- Guard over the upper end of a three-point latch, inside a cabinet door. It keeps hands and loose leads out of the moving parts, and comes off for service.
- Datum: mounting plane and centre of the guard; x to the right, y up, seen from outside the door.
- Mounting: four M6 studs at x = ±89, y = ±87, on two separately welded plates.
- Latch parts lie within x = −61 to 42 and rise 19.6 mm from the plane. A bar slides up 36 mm; its head then reaches y = 107.
- Hook: 4.8 mm thick, at x = −12, stands out through the guard. Its top reaches y = 24 when lifted.
- Trip pin: 5 mm round, at x = 30, y = 62, moves in and out through the guard.
- Crank screw, to be reached with the guard on: x = −48, y = 56, washer 18 mm.
- With the door shut, the door frame's strike plate is 26.4 mm from the plane.
- −40 to +40 °C, condensation. 3,000 a year.

Between the latch's highest screw and the strike plate there are only 6.8 mm. The guard's crown takes the space from 23 to 24.5 mm above the plane, so it clears the screw by 3.4 mm and the plate by 1.9 mm. That calls for thin sheet: 1.52 mm, galvanised, laser cut and folded, with no paint to add thickness.

It is a hat section, 200 mm tall and 152 mm wide inside, open at top and bottom. The lifted bar rises 7 mm above its upper edge, so a closed box would block it.

The hook passes through a slit 7.8 mm wide, 1.5 mm clear on each side and above its highest position. The slit runs down into a 60 mm wide notch in the lower edge. The trip pin has a 5.4 mm hole. A round hole of 24 mm lies over the crank's screw, at x = −48, y = 56. There is also a 10 mm wide slot.

The screw's hole is this small to keep fingers from the bar's head. With the bar lifted, the lower edge of its head stands at y = 48; when the trip pin is pushed in, that edge drops to y = 12. In a 70 × 50 mm window with its lower edge at y = 36, it could nip a fingertip. The round hole passes the 18 mm washer with 3 mm to spare all round, and the crank's end, 26 mm wide, lies behind the whole of it. The bar's head runs 4 mm to the right of it.

The brims have 8 mm holes for the M6 studs, since the two welded plates may stray by up to 1 mm.

CAD program (CadQuery, mm):

```python
"""Latch housing. The top hook passes through the slit above its notch.
The origin is the brief's datum, but here y points down, and z into the cabinet."""

import cadquery as cq

T16 = 1.52
T_MID = 4.76
COARSE = {6: 8, 8: 10}  # wider ones, where a welded pattern is met
HEAD_X = 44
HEAD_H = 1116
THROW = 36  # crank radius, and lift of the bar
BAR_X = HEAD_X + THROW
HOOK_H = (130, 520, 1010)
HOOK_TOP = 38
HOUSING_X, HOUSING_H, HOUSING_UP, HOUSING_STUDS = 92, 1060, 87, [(-89, 0), (89, 0)]
HOUSING_W = 196
HOUSING_CROWN = 152
HOUSING_TALL = 200
HOUSING_DEEP = 23
HOUSING_NOTCH, HOUSING_SLOT = (-40, 65, 20, 110), ((-57, -12), (-57, 48))  # from its middle, across and downward
SCREW_HOLE = 24  # passes the crank screw's 18 mm washer, and stops short of the bar's head, which could nip a finger
SHOE_PLAY = 1.5
TRIP_X = 122
TRIP_H = 1122
TRIP_NECK = 5

HEIGHT = HOUSING_DEEP + T16


def symmetric(points):
    """The points of a right half, after their mirror images."""
    return [(-u, v) for u, v in reversed(points)] + points


def rect(u0, v0, u1, v1, radius):
    """A cutter with rounded corners, as high as the housing."""
    return (
        cq.Workplane("XY")
        .center((u0 + u1) / 2, (v0 + v1) / 2)
        .rect(u1 - u0, v1 - v0)
        .extrude(HEIGHT)
        .edges("|Z")
        .fillet(radius)
    )


def bends(*heights):
    """Picks the fold edges at these heights, without the rims of the flanges."""
    return lambda e: abs(e.Center().x) < HOUSING_W / 2 - 1 and any(abs(e.Center().z - h) < 1e-4 for h in heights)


half, top = T_MID / 2 + SHOE_PLAY, HOOK_H[-1] + HOOK_TOP + THROW + SHOE_PLAY

# folded sheet, with an inside bend radius of its thickness
under = symmetric([(HOUSING_CROWN / 2, HOUSING_DEEP), (HOUSING_CROWN / 2, 0), (HOUSING_W / 2, 0)])
over = symmetric([(HOUSING_CROWN / 2 + T16, HEIGHT), (HOUSING_CROWN / 2 + T16, T16), (HOUSING_W / 2, T16)])
housing = (
    cq.Workplane("XZ")
    .polyline(under + over[::-1])
    .close()
    .extrude(HOUSING_TALL / 2, both=True)
)
housing = housing.edges("|Y").filter(bends(T16, HOUSING_DEEP)).fillet(T16)
housing = housing.edges("|Y").filter(bends(0, HEIGHT)).fillet(2 * T16)

# stud holes, trip hole and the hole over the crank's screw
housing = (
    housing.copyWorkplane(cq.Workplane("XY"))
    .pushPoints([(x, s * HOUSING_UP) for x, _ in HOUSING_STUDS for s in (-1, 1)])
    .circle(COARSE[6] / 2)
    .cutBlind(T16)
)
housing = (
    housing.copyWorkplane(cq.Workplane("XY"))
    .pushPoints([(TRIP_X - HOUSING_X, HOUSING_H - TRIP_H)])
    .circle((TRIP_NECK + 0.4) / 2)
    .cutBlind(HEIGHT)
)
housing = (
    housing.copyWorkplane(cq.Workplane("XY"))
    .pushPoints([(HEAD_X - HOUSING_X, HOUSING_H - HEAD_H)])
    .circle(SCREW_HOLE / 2)
    .cutBlind(HEIGHT)
)

# notch and slot
(slot_x, slot_v0), (_, slot_v1) = HOUSING_SLOT
slot = (
    cq.Workplane("XY")
    .center(slot_x, (slot_v0 + slot_v1) / 2)
    .slot2D(slot_v1 - slot_v0 + 10, 10, 90)
    .extrude(HEIGHT)
)
housing = housing.cut(rect(*HOUSING_NOTCH, 6)).cut(slot)

# slit for the hook, which stands on the bar
bar_u = BAR_X - HOUSING_X
housing = housing.cut(rect(bar_u - half, HOUSING_H - top, bar_u + half, HOUSING_TALL / 2, SHOE_PLAY))

result = housing
```
